- Closes the end of an artificial knee's axle and holds a plastic cover against the joint, one on each side.
- Datum: the knee's middle plane, measured outward.
- Axle and needle bearing end at 32.5 mm. The cap must not touch them.
- The bearing's seat is tapped M14 × 0.75 from there to its face at 35.6 mm.
- The cover's 2 mm wall lies on that face, up to 37.6 mm. It has a 14.4 mm hole and a round recess of 22.6 mm for the cap.
- Trousers slide over it, so it may stand at most 3 mm above the recess's floor and must not snag.
- It keeps grease in and splashes out.
- Fitters remove it with a hand key.
- 300 a year.

This is a wide, flat screw. The 22 mm head fills the recess and spreads the clamping over the plastic. It is 1.8 mm high, with its edge rounded to 1.4 mm so that cloth slides over it.

The threaded shank is 4.7 mm long. It passes the cover's wall, leaves 2.7 mm in the seat and stops 0.4 mm short of the axle, so with the cover in place it cannot brake the knee. Without the cover it would press on the axle 1.6 mm before its head lands, so it must never be screwed in alone. 2.7 mm is little thread, but it only holds a cover. The thread's relief lies within the cover's wall, so the head pulls down fully.

A 2.5 mm hexagon socket, 1.6 mm deep, takes the key and does not break through, so the bearing stays closed. It is turned from 7075 and anodised against sweat.

The model, in build123d:

```python
"""Axle cap. z points outward from the head's underside, which lies 37.6 mm from the knee's middle plane."""

from math import copysign, cos, radians, sin, sqrt
from build123d import *

Z = Vector(0, 0, 1)
PITCH = {2: 0.4, 3: 0.5, 4: 0.7, 5: 0.8, 6: 1, 8: 1.25}  # ISO coarse threads


def polar(length, angle, start=(0, 0)):
    return (start[0] + length * cos(radians(angle)), start[1] + length * sin(radians(angle)))


BUTTON_KEY = (2.5, 1.6)
AXLE_CAP_D = 22
AXLE_CAP_THREAD = 14
AXLE_CAP_PITCH = 0.75
AXLE_CAP = (1.8, 4.7)


def outline(plane, corners):
    """A polygon; a third number rounds that corner."""
    with BuildSketch(plane) as sketch:
        with BuildLine():
            Polyline(*[c[:2] for c in corners], close=True)
        make_face()
        for u, v, *radius in corners:
            if any(radius):
                fillet(sketch.vertices().sort_by_distance((u, v, 0))[0], radius[0])
    return sketch.sketch


def prism(sketch, way, start, end, mode=Mode.ADD):
    """Extrudes a sketch along a direction, from start to end."""
    extrude(sketch.moved(Location(way * start)), end - start, dir=way, mode=mode)


def turned(profile, at=(0, 0, 0), way=Z, mode=Mode.ADD):
    """Revolves (diameter, length) corners about an axis."""
    seat = Plane(at, z_dir=way)
    half = outline(Plane(at, x_dir=seat.x_dir, z_dir=-seat.y_dir), [(d / 2, *rest) for d, *rest in profile])
    revolve(half, Axis(at, way), mode=mode)


def shank(d, start, end, first=0.0, last=0.0):
    """Corners of one diameter of a turned piece, with its end chamfers; negative ones widen a bore."""
    way = copysign(1, end - start)
    return [*([(d - 2 * first, start)] if first else []), (d, start + way * abs(first)), (d, end - way * abs(last)), *([(d - 2 * last, end)] if last else [])]


def threaded(d, tip, shoulder, pitch=None):
    """Corners of an outside thread from its chamfered tip to the relief at its shoulder."""
    pitch, way = pitch or PITCH[d], copysign(1, shoulder - tip)
    end = shoulder - way * 1.6 * pitch
    return [*shank(d, tip, end, 0.6 * pitch), *shank(d - 1.3 * pitch, end, shoulder)]


def hex_socket(z, way, flats, depth):
    prism(outline(Plane.XY.offset(z), [polar(flats / sqrt(3), 60 * k) for k in range(6)]), Z * way, 0, depth, Mode.SUBTRACT)


def button(d, height, length, thread, pitch):
    with BuildPart() as cap:
        turned([(0, -length), *threaded(thread, -length, 0, pitch), (d, 0), (d, height, height - 0.4), (0, height)])
        hex_socket(height, -1, *BUTTON_KEY)
    return cap.part


result = button(AXLE_CAP_D, *AXLE_CAP, AXLE_CAP_THREAD, AXLE_CAP_PITCH)
```
